This part is the middle of a closed servo motor's housing. It holds the stator, carries its heat to the air and joins the two end housings. Measure from the front joint; the rear joint is at 62 mm.

- Stator stack: 120.1 mm across, 51.8 mm long, front face at 4.5 mm. It must not turn or creep forward under 25 N m.
- End spigots: 119.07 mm in front and 120.07 mm behind, each 4.3 mm long with an O-ring. They are sized for ends that widen by 0.08 to 0.09 mm once the stator is in.
- Screws: M5, four at each end, at 59.5 and 33.3 mm from the axis, repeated by quarter turns. They reach 12 mm in at the front and 12.8 mm at the rear.

The outside must stay within a 130 mm square. Expect at least 60 W of winding heat, no fan, and coolant splashes. We need 12,000 a year.

The section can be the same over the whole length, so I extrude it in 6063-T6, saw it and machine only the bore and ends. The extruded bore of 117.5 mm leaves metal to clean up.

I bore 120.0 mm for the stack, which gives 0.10 mm of shrink, and 119.0 mm for the first 4.5 mm. The 0.5 mm ledge between them stops the stack. The wall round the stack is 2.5 mm. When hot, most of the shrink is lost, so the joint also needs retaining compound.

The M5 threads need more metal than the wall has. Eight rails, 11.6 mm wide, fill out the corners of the square. Four are nearly solid and take a thread 15 mm deep at each end. The other four carry no screws, so I slot them 8.5 mm deep into three 1.8 mm fins for cooling. The outside is painted; bores and end faces stay bare for the fits and seals.

The part in FreeCAD (millimetres):

```python
"""Frame."""

import math
import FreeCAD as App
import Part
from FreeCAD import Vector

LEAD_IN = 0.5
PITCH = {2.5: 0.45, 3: 0.5, 4: 0.7, 5: 0.8}
SQUARE = 130
HALF = SQUARE / 2
FRAME_AT, FRAME_L, FRAME_D = 19, 62, 125
RAIL_AT, RAIL_W, RAIL_FIN = 33.3, 11.6, 1.8
RAIL_GROOVE, RAIL_SLOT = 1.2, 8.5  # depths in the screwed and in the finned rails
TIE_AT = (59.5, RAIL_AT)
TIE_THREAD = 5
TIE_DEPTH = 15
FRONT_BORE = 119
STATOR_D = 120
STATOR_AT = 23.5
ORIGIN = Vector(0, 0, 0)


def lean(length, angle):
    return length * math.tan(math.radians(angle))


def quarters(x, y):
    return [(x, y), (-y, x), (-x, -y), (y, -x)]


def section(points):
    """A half section through (radius, z), to be revolved about z."""
    corners = [Vector(r, 0, z) for r, z in points]
    return Part.Face(Part.makePolygon(corners + corners[:1]))


def drill_depth(thread, depth):
    return round(depth + 2 * PITCH[thread], 1)


def tapped(thread, depth):
    """A blind tapped hole, from z = 0 down: the thread, the tap drill's run-on and its point."""
    r, core, deep = thread / 2, (thread - PITCH[thread]) / 2, drill_depth(thread, depth)
    half = section([(0, 0), (r, 0), (r, -depth), (core, -depth), (core, -deep), (0, -deep - lean(core, 20))])
    return half.revolve(ORIGIN, Vector(0, 0, 1), 360)


def rounded_path(start, corners, end):
    """The edges from start to end through square corners (x, y, corner radius)."""
    points = [start] + [Vector(x, y, 0) for x, y, _ in corners] + [end]
    edges = []
    last = start
    for i, (_, _, radius) in enumerate(corners, 1):
        back = (points[i - 1] - points[i]).normalize()
        ahead = (points[i + 1] - points[i]).normalize()
        a = points[i] + back * radius
        b = points[i] + ahead * radius
        middle = points[i] + (back + ahead) * (radius * (1 - math.sqrt(0.5)))
        edges += [Part.LineSegment(last, a).toShape(), Part.Arc(a, middle, b).toShape()]
        last = b
    edges.append(Part.LineSegment(last, end).toShape())
    return edges


def root(y, out):
    """The 1 mm fillet between the tube and a rail's side at y: its ends on the tube and on the rail, and its middle."""
    r = FRAME_D / 2
    centre = Vector(math.sqrt((r + 1) ** 2 - (y + out) ** 2), y + out, 0)
    on_tube = centre * (r / (r + 1))
    on_rail = Vector(centre.x, y, 0)
    middle = centre + (on_tube + on_rail - centre * 2).normalize()
    return on_tube, middle, on_rail


def rail(side, depth):
    """The edges of a rail on the +x side, and its two ends on the tube; side 1 takes the screws."""
    gap = (RAIL_W - 3 * RAIL_FIN) / 2
    y = side * RAIL_AT
    low, high = root(y - RAIL_W / 2, -1), root(y + RAIL_W / 2, 1)
    corners = [(HALF, y - RAIL_W / 2, 0.8)]
    for middle in (y - (gap + RAIL_FIN) / 2, y + (gap + RAIL_FIN) / 2):
        corners += [
            (HALF, middle - gap / 2, 0.15),
            (HALF - depth, middle - gap / 2, 1),
            (HALF - depth, middle + gap / 2, 1),
            (HALF, middle + gap / 2, 0.15),
        ]
    corners.append((HALF, y + RAIL_W / 2, 0.8))
    edges = [Part.Arc(*low).toShape(), *rounded_path(low[2], corners, high[2]), Part.Arc(*high[::-1]).toShape()]
    return edges, low[0], high[0]


FRAME_BORE = [(STATOR_D / 2 + LEAD_IN, FRAME_L), (STATOR_D / 2, FRAME_L - 1), (STATOR_D / 2, STATOR_AT - FRAME_AT), (FRONT_BORE / 2, STATOR_AT - FRAME_AT), (FRONT_BORE / 2, 0.8), (FRONT_BORE / 2 + 0.4, 0)]


def frame_profile():
    """The extrusion's outline: a tube with a screwed and a finned rail at each corner."""
    r = FRAME_D / 2
    screwed, screwed_low, screwed_high = rail(1, RAIL_GROOVE)
    finned, _, finned_high = rail(-1, RAIL_SLOT)
    side_arc = Part.Arc(finned_high, Vector(r, 0, 0), screwed_low).toShape()
    corner_arc = Part.Arc(
        screwed_high,
        Vector(r * math.sqrt(0.5), r * math.sqrt(0.5), 0),
        Vector(screwed_high.y, screwed_high.x, 0),
    ).toShape()
    quarter = [*finned, side_arc, *screwed, corner_arc]
    edges = [e.rotated(ORIGIN, Vector(0, 0, 1), 90 * i) for i in range(4) for e in quarter]
    return Part.Face(Part.Wire(edges))


frame = frame_profile().extrude(Vector(0, 0, FRAME_L))
bore = section([*FRAME_BORE, (0, 0), (0, FRAME_L)]).revolve(ORIGIN, Vector(0, 0, 1), 360)
frame = frame.cut(bore)

tie_hole = tapped(TIE_THREAD, TIE_DEPTH)
flipped_hole = tie_hole.rotated(ORIGIN, Vector(1, 0, 0), 180)
for x, y in quarters(*TIE_AT):
    frame = frame.cut(tie_hole.translated(Vector(x, y, FRAME_L)))
    frame = frame.cut(flipped_hole.translated(Vector(x, y, 0)))

result = frame
Part.show(result)
```
